To drill, the operator turns levers on a cross shaft whose teeth push the vertical head's quill down 120 mm against 3,000 N. Design that shaft, 200 a year. Positions run along it from the quill's axis, levers positive:

- quill's rack: module 2, about 26 mm wide at its pitch line, which is 16 mm from the shaft's axis
- housing bore 25 mm, -79 to -24
- bronze bush, bore 25 mm, 40.2 to 80
- between them a 37.5 mm bore, the only way in, from the lever side
- fine-feed wheel, bore 20 mm, back face at 88; it turns free until clamped
- lever hub, bore 20 mm, ending at 203; an M12 nut draws its cone into that wheel
- spiral return spring, 30 mm wide, from -114 to -84; inner hook 2 mm thick, 4 N m

A dial on the hub reads about 100 mm a turn. Oiled by hand.

The rack's pitch line is 16 mm from the shaft's axis, so module 2 gives 16 teeth and π × 32 = 100.5 mm a turn, which suits the dial. I cut the teeth into the shaft itself, in C45, and harden them. They are 24 mm wide: 3,000 / (24 × 2 × 0.3) = 208 MPa at the root.

The tips measure 36 mm and pass the 37.5 mm bore. Beside the teeth the body is 26.5 mm, just under their root, so the hob runs out. Its two shoulders hold the shaft endwise with 0.2 mm of play at each.

Both journals are ground to 24.95 mm. From 88 mm on the shaft is 19.98 mm, and that shoulder takes the cone's push. The M12 end starts at 200 mm, 3 mm inside the hub, so the nut presses on the hub and not on the shaft.

A 6 mm key drives the hub. Its seat is the weakest place in torsion: (48 + 4) N m / 882 mm³ = 59 MPa. At the other end a 2 mm slot, open at the tip, takes the spring's hook.

The part in build123d (millimetres):

```python
"""Quill pinion."""

from math import acos, cos, degrees, pi, radians, sin, tan
from build123d import *

X, Y, Z = Vector(1, 0, 0), Vector(0, 1, 0), Vector(0, 0, 1)
ADD, CUT, KEEP = Mode.ADD, Mode.SUBTRACT, Mode.INTERSECT
RUN = 0.05
SLIP = 0.02
PRESSURE_ANGLE, BACKLASH = 20, 0.1  # backlash of a pair, in modules
KEYS = {11: (4, 4, 2.5), 12: (4, 4, 2.5), 17: (5, 5, 3), 20: (6, 6, 3.5), 24: (8, 7, 4), 25: (8, 7, 4), 28: (8, 7, 4), 35: (10, 8, 5), 40: (12, 6, 4)}  # DIN 6885 by shaft, the last of low form: width, height, depth
END_PLAY = 0.2
RACK_M = 2
PINION_TEETH = 16
PINION_W = 24
PINION_BOSS = (-79, 130)
SPIRAL = (30, 0.8, 1.25, 27, 2)  # return spring: strip, pitch, half turns, slots of its hooks; wound up 2.4 turns it gives 2.7 N m, and 4 at full stroke


def at(point=(0, 0, 0), way=Z, turn=0):
    """A place whose z points along way, turned about it."""
    way = Vector(way).normalized()
    side = Y if abs(way.X) > 0.99 else X
    return Plane(Vector(point), x_dir=side - way * side.dot(way), z_dir=way).location * Rot(0, 0, turn)


def polar(r, angle):
    return r * cos(radians(angle)), r * sin(radians(angle))


def outline(points, r=0):
    with BuildSketch() as sketch:
        Polygon(*points, align=None)
        if r:
            fillet(sketch.vertices(), r)
    return sketch.sketch


def rod(point, way, d, length, mode=ADD):
    with Locations(at(point, way) * Pos(0, 0, length / 2)):
        Cylinder(d / 2, length, mode=mode)


def slot(place, length, width, depth):
    """A round-ended slot along the place's x, cut along its -z."""
    with BuildSketch() as sketch:
        SlotOverall(length, width)
    extrude(place * sketch.sketch, depth, dir=-Plane(place).z_dir, mode=CUT)


def turned(profile, place=Location(), mode=ADD):
    """An outline of (radius, z), revolved about the place's z."""
    revolve(place * (Plane.XZ * outline(profile)), Axis(place.position, Plane(place).z_dir), mode=mode)


def stepped(start, *steps, bore=0, lead=0.5, place=Location(), mode=ADD):
    """Diameters, each up to its z, with a chamfer at both ends."""
    ends = [start, *(z for _, z in steps)]
    points = list(dict.fromkeys(p for (d, z), low in zip(steps, ends) for p in ((d / 2, low), (d / 2, z))))
    if lead:
        (r0, z0), (r1, z1) = points[0], points[-1]
        points = [(r0 - lead, z0), (r0, z0 + lead), *points[1:-1], (r1, z1 - lead), (r1 - lead, z1)]
    turned([(bore / 2, start), *points, (bore / 2, ends[-1])], place, mode)


def key_at(d, z):
    """Where a key lies in a shaft of this diameter."""
    return at((d / 2 - KEYS[d][2], 0, z), X, 90)


def key_seat(d, z, length):
    slot(key_at(d, z) * Pos(0, 0, KEYS[d][1]), length, KEYS[d][0], KEYS[d][1])


def flank(m, teeth, thin=BACKLASH / 2, over=0):
    """Foot, middle and tip of an involute: radius, and half the tooth's angle there."""
    r = m * teeth / 2
    base = r * cos(radians(PRESSURE_ANGLE))
    involute = lambda radius: tan(acos(base / radius)) - acos(base / radius)
    foot, tip = max(base, r - m), r + m + over
    return [(s, degrees((pi / 2 - thin) / teeth + involute(r) - involute(s))) for s in (foot, (foot + tip) / 2, tip)]


def tooth_arcs(m, teeth, thin=BACKLASH / 2, k=0):
    """Flank, tip, flank and root of a tooth; the first stands on +x."""
    side, pitch = flank(m, teeth, thin), 360 / teeth
    arcs = [[(r, -a) for r, a in side], [(side[2][0], s * side[2][1]) for s in (-1, 0, 1)], side[::-1], [side[0], (m * (teeth / 2 - 1.25), pitch / 2), (side[0][0], pitch - side[0][1])]]
    return [Edge.make_three_point_arc(*(polar(r, a + k * pitch) for r, a in arc)) for arc in arcs]


def spur_blank(m, teeth, z0, z1):
    rod(Z * z0, Z, m * (teeth + 2), z1 - z0)


def spur_teeth(gear, m, teeth, z0, z1):
    """One tooth, patterned round the blank in place of its plain rim. Its ends are chamfered, so that it slides into mesh."""
    arcs, pattern = tooth_arcs(m, teeth), [Rot(0, 0, 360 * k / teeth) for k in range(teeth)]
    with BuildPart(mode=Mode.PRIVATE) as sector:
        extrude(Pos(0, 0, z0) * Face(Wire([*arcs, Edge.make_line(arcs[-1] @ 1, X), Edge.make_line(X, arcs[0] @ 0)])), z1 - z0, dir=Z)
        stepped(z0 - 0.1, (m * (teeth + 2) + 0.2, z1 + 0.1), lead=m / 2 + 0.2, place=Rot(0, 0, 180), mode=KEEP)
    tooth = Shell(sector.faces().filter_by(GeomType.PLANE, reverse=True))
    rim = gear.faces().filter_by(lambda face: any(abs(v.X - m * (teeth / 2 + 1)) < 0.001 and z0 - 0.001 < v.Z < z1 + 0.001 for v in face.vertices()))
    faces = [*(gear.faces() - rim), *(face for place in pattern for face in (place * tooth).faces())]
    for side, z in zip(rim.filter_by(Axis.Z).sort_by(Axis.Z), (z0, z1)):
        ends = Wire([edge for edge in tooth.edges() if abs((edge @ 0.5).Z - z) < 0.001])
        faces.append(Face(Wire([edge for place in pattern for edge in (place * ends).edges()]), side.inner_wires()))
    add(Solid(Shell(faces)), mode=Mode.REPLACE, clean=False)


def spur(*rim):
    with BuildPart(mode=Mode.PRIVATE) as gear:
        spur_blank(*rim)
        spur_teeth(gear, *rim)
    add(gear.part)


SPRING_X, HUB_KEY, HUB_THREAD = PINION_BOSS[0] - 5 - SPIRAL[0], (160, 28), (200, 220)
PINION_STEPS = [(16, PINION_BOSS[0] - 1), (25 - RUN, END_PLAY - 24), (26.5, 40), (25 - RUN, 88), (20 - SLIP, HUB_THREAD[0]), (12, HUB_THREAD[1])]
HOOK_SLOT = at((8, 0, SPRING_X + SPIRAL[0] / 2 - 3), X, 90), SPIRAL[0] + 8, SPIRAL[4], 5

with BuildPart() as shaft:
    stepped(SPRING_X - 3, *PINION_STEPS, lead=1)
    spur(RACK_M, PINION_TEETH, -PINION_W / 2, PINION_W / 2)
    key_seat(20, *HUB_KEY)
    slot(*HOOK_SLOT)  # takes the spring's hook

result = shaft.part
```
